- Raises an obstacle radar inside a drone's plastic shell so that it looks over the spinning rotor in front of it.
- Datum: the deck's upper face, midway between the stand's fixing holes; y is the way the radar looks.
- Deck: 1.9 mm sheet, 3.4 mm holes at x = ±7, screws from below.
- Radar: 54 mm wide, 14 mm deep, 42 mm high, 45 g. It has M3 threads in its base at x = ±18 and looks square to its front.
- Rotor: the blades' highest point is 46 mm above the deck, and the disc runs from 133 to 883 mm ahead.
- The radar's axis must pass at least 12 degrees above every part of the disc.
- Vibration, dry, summer heat.
- Two in each drone: 400 a year.

Height alone would need a very tall stand, because the disc's far edge is 883 mm away. So I raise the radar by 66 mm and tilt it up by 12 degrees. Its middle is then about 87 mm above the deck. The far edge of the disc lies at least 40 mm lower, 2.6 degrees below level, so the axis clears it by 14.6 degrees.

The tilted seat is easy to print, and 400 a year in PA12 need no mould.

The column is 24 x 16 mm. A window of 14 x 42 mm saves material and leaves two 5 mm posts. Under it 14 mm stay solid, enough for two 2.3 mm pilot holes 10 mm deep, which take tapping screws through the deck.

The seat is as large as the radar's base, 54 x 14 mm, and 4 mm thick. It overhangs the column, so a driver reaches both M3 screws from below, outside the column.

CAD program (CadQuery, mm):

```python
"""Radar stand. y points the way that the radar looks."""

import cadquery as cq

CLEAR = {3: 3.4, 4: 4.5, 5: 5.5}  # clearance holes, ISO 273
LOOKOUT_SIZE = (54, 14, 42)
LOOKOUT_SCREW = 18
LOOKOUT_TILT = 12
STAND_H, STAND_SIZE, STAND_WINDOW, STAND_BAR_T, STAND_SCREW, STAND_PILOT = 66, (24, 16), (14, 42), 4, 7, 2.3

LOOKOUT_SCREWS, STAND_SCREWS = ([(s * x, 0) for s in (1, -1)] for x in (LOOKOUT_SCREW, STAND_SCREW))
LOOKOUT_SEAT = cq.Plane(cq.Location((0, 0, STAND_H), (LOOKOUT_TILT, 0, 0)))

window = (
    cq.Workplane("XY", origin=(0, 0, STAND_H / 2 + 2))
    .box(STAND_WINDOW[0], 2 * STAND_SIZE[1], STAND_WINDOW[1])
    .edges("|Y")
    .fillet(5)
)
above_seat = cq.Workplane(LOOKOUT_SEAT).rect(60, 60).extrude(20)
bar = (
    cq.Workplane(LOOKOUT_SEAT)
    .placeSketch(
        cq.Sketch()
        .rect(*LOOKOUT_SIZE[:2])
        .vertices()
        .fillet(3)
        .reset()
        .push(LOOKOUT_SCREWS)
        .circle(CLEAR[3] / 2, mode="s")
    )
    .extrude(-STAND_BAR_T)
)
pilots = cq.Workplane("XY").pushPoints(STAND_SCREWS).circle(STAND_PILOT / 2).extrude(10)

stand = (
    cq.Workplane("XY")
    .rect(*STAND_SIZE)
    .extrude(STAND_H + STAND_BAR_T)
    .cut(window)
    .cut(above_seat)
    .union(bar)
    .cut(pilots)
)

result = stand
```
